- Holds a drone's power distribution board behind the rear frame tube, and closes the bay from below.
- Datum: middle of the tube's top face. x sideways, y forward, z up.
- Tube: 40 mm wide, 50 high. M4 threads at x = ±77, y = ±12. Screw heads, 9.5 mm across, at x = ±92 and ±110. Cable slots 46 × 20 mm at x = ±49. Two M4 bolts for the battery socket come up at y = ±9.
- Board: 164 × 66 mm, centred on y = −68. Holes at ±76, ±28 and at ±28, ±13 from its middle.
- Lid: 320 mm wide, y = 21 to −112; its two screw bosses end at x = ±112, y = −88, z = 23.2.
- Below the tube's top face, keep 58 mm from the arms' axes, which leave x = ±152, y = 0 at 41.5° rearward; latches move there.
- Hinge roots take over from the tube's ends at x = ±122 and follow the arms, 28 mm to each side of their axes. Their tops stand 3 mm above the tube's.
- 200 A steady, 480 A for seconds. Hosed down. 500 a year.

A loose lug at 200 A can start a fire, so the tray is moulded in flame-retardant glass-filled nylon, PA6-GF30 V0. It also stays stiff when warm.

A 3 mm flange lies on the tube and takes four M4 screws, with openings for the frame screws' heads, the cable slots and the socket's bolts. Behind the tube hangs a tub 50 mm deep with 2.5 mm walls. Its sides slant along the arms to leave the latches their room.

The flange is cut out round the hinge roots, which leaves a slit beside each root, 0.5 mm wide on the tube and 1.3 mm behind it. Through an open slit a hose can wet the live conductors, so both are filled with neutral-cure silicone over their whole length once the tray is screwed down. The silicone is wiped flush with the flange and cures before the lid's gasket is laid across it. It has to be cut before the tray can come off again.

Eight bosses, 8 mm high, carry the board clear of the floor. Four of them stand under the heavy conductors near its middle, so these don't hang on the laminate alone. Two 4 mm drains let out any water before it reaches the board.

Two hollow towers rise from the floor to the lid's bosses. Their screws go up from underneath, so the lid needs no holes there. Walls and towers are drafted for the mould.

The part in CadQuery (millimetres):

```python
"""Rear tray."""

from math import cos, radians, sin, tan
import cadquery as cq

CORNER_X = 152
CROSS_W = 40
CROSS_SCREWS = (42, 60)
CABLE_SLOT_X, CABLE_SLOT = 49, (46, 20)  # in the tube
CLEAR = {3: 3.4, 4: 4.5, 5: 5.5, 6: 6.6, 8: 9}  # ISO 273 clearance holes
ARM_ANGLE = 41.5  # from the cross axis
COVER_WALL, COVER_DRAFT = 2.5, 3
GASKET_GAP = 2.2
DRAIN_D = 4
TRAY_FLANGE = 3
TAIL = dict(half=160, length=112, corner=30, depth=50, towers=[(112, -88, 18)], drain=(95, -70))
TRAY_HOLES = [(x, y) for x in (-77, 77) for y in (-12, 12)]
ROOT_ROOM = [(121.5, 30), (121.5, -20.5), (131, -20.5), (191, -73.5), (191, 30)]  # where a hinge root fills the tray's flange; silicone seals the slit between them
BOSS_H, PILOT_D = 8, 2.3
BAR_Y = 13
BAR_SCREW_X = 28
POWER_BOARD = dict(at=(0, -68), holes=[(s * x, t * y) for x, y in ((76, 28), (BAR_SCREW_X, BAR_Y)) for s in (-1, 1) for t in (-1, 1)])
PLUG_BOLT_Y = 9
SIDES = (1, -1)


def rods(points, z, d, length, end_d=None):
    """Upright cylinders, or cones to end_d, from height z."""
    if end_d:
        solid = cq.Solid.makeCone(d / 2, end_d / 2, length)
    else:
        solid = cq.Solid.makeCylinder(d / 2, length)
    return (
        cq.Workplane("XY", origin=(0, 0, z))
        .pushPoints(points)
        .eachpoint(lambda loc: solid.moved(loc), True, True)
    )


def rear_plan(inset=0):
    x, rear, front, corner = TAIL["half"] - inset, inset - TAIL["length"], 21 - inset, TAIL["corner"] - inset
    shift = inset * tan(radians(22.5))
    points = [(-x, rear), (x, rear), (x, -27 - shift), (112 - shift, front), (shift - 112, front), (-x, -27 - shift)]
    return (
        cq.Sketch()
        .polygon(points + points[:1])
        .vertices("not <Y")
        .fillet(16 - inset)
        .reset()
        .vertices("<Y")
        .fillet(corner)
        .reset()
    )


def latch_wall(side):
    """The tray's wall beside a hinge root, clear of the latch."""
    across = cq.Vector(sin(radians(ARM_ANGLE)), cos(radians(ARM_ANGLE)), 0)
    at = across * -58 + cq.Vector(CORNER_X, 0, 0)
    return cq.Plane(origin=(side * at.x, at.y, 0), normal=(side * across.x, across.y, -0.03))


def tray_body(end, inset=0):
    depth = end["depth"] - inset
    draft = depth * tan(radians(COVER_DRAFT))
    body = (
        cq.Workplane("XY")
        .placeSketch(rear_plan(inset), rear_plan(inset + draft).moved(cq.Location((0, 0, -depth))))
        .loft()
    )
    for wall in (latch_wall(1), latch_wall(-1), cq.Plane(origin=(0, -CROSS_W / 2 - 0.2, 0), normal=(0, 1, -0.02))):
        body = body.cut(cq.Workplane(wall).workplane(offset=-inset).rect(1000, 1000).extrude(300))
    return body.faces("<Z").edges().fillet(6 - inset)


def unit_holes(unit):
    return [(unit["at"][0] + x, unit["at"][1] + y) for x, y in unit["holes"]]


def tray_shell(end, bosses):
    """A tray with its flange, screw towers and bosses. z = 0 is the rim, the flange's top, 3 mm above the brief's datum."""
    floor = COVER_WALL - end["depth"]
    flange = (
        cq.Workplane("XY")
        .placeSketch(rear_plan(0.3))
        .extrude(-TRAY_FLANGE)
        .polyline(ROOT_ROOM)
        .close()
        .polyline([(-x, y) for x, y in ROOT_ROOM])
        .close()
        .cutThruAll()
        .pushPoints([(side * (CORNER_X - x), 0) for x in CROSS_SCREWS for side in SIDES])
        .circle(5.5)
        .cutThruAll()
        .pushPoints([(CABLE_SLOT_X, 0), (-CABLE_SLOT_X, 0)])
        .slot2D(*CABLE_SLOT)
        .cutThruAll()
        .pushPoints(TRAY_HOLES + [(0, PLUG_BOLT_Y), (0, -PLUG_BOLT_Y)])
        .circle(CLEAR[4] / 2)
        .cutThruAll()
    )
    tray = tray_body(end).union(flange).cut(tray_body(end, COVER_WALL))
    for x, y, z in end["towers"]:
        points = [(side * x, y) for side in SIDES]
        height = z + GASKET_GAP + end["depth"]
        tray = (
            tray.union(rods(points, floor - 1, 16, height - COVER_WALL + 1, 12.4))
            .cut(rods(points, 0, CLEAR[3], height))
            .cut(rods(points, -end["depth"], 12, height - COVER_WALL, 8.4))
        )
    drains = [(side * end["drain"][0], end["drain"][1]) for side in SIDES]
    return (
        tray.cut(rods(drains, -end["depth"], DRAIN_D, COVER_WALL))
        .union(rods(bosses, floor, 6.4, BOSS_H, 6))
        .cut(rods(bosses, floor - 0.5, PILOT_D, BOSS_H + 1))
    )


result = tray_shell(TAIL, unit_holes(POWER_BOARD))
```
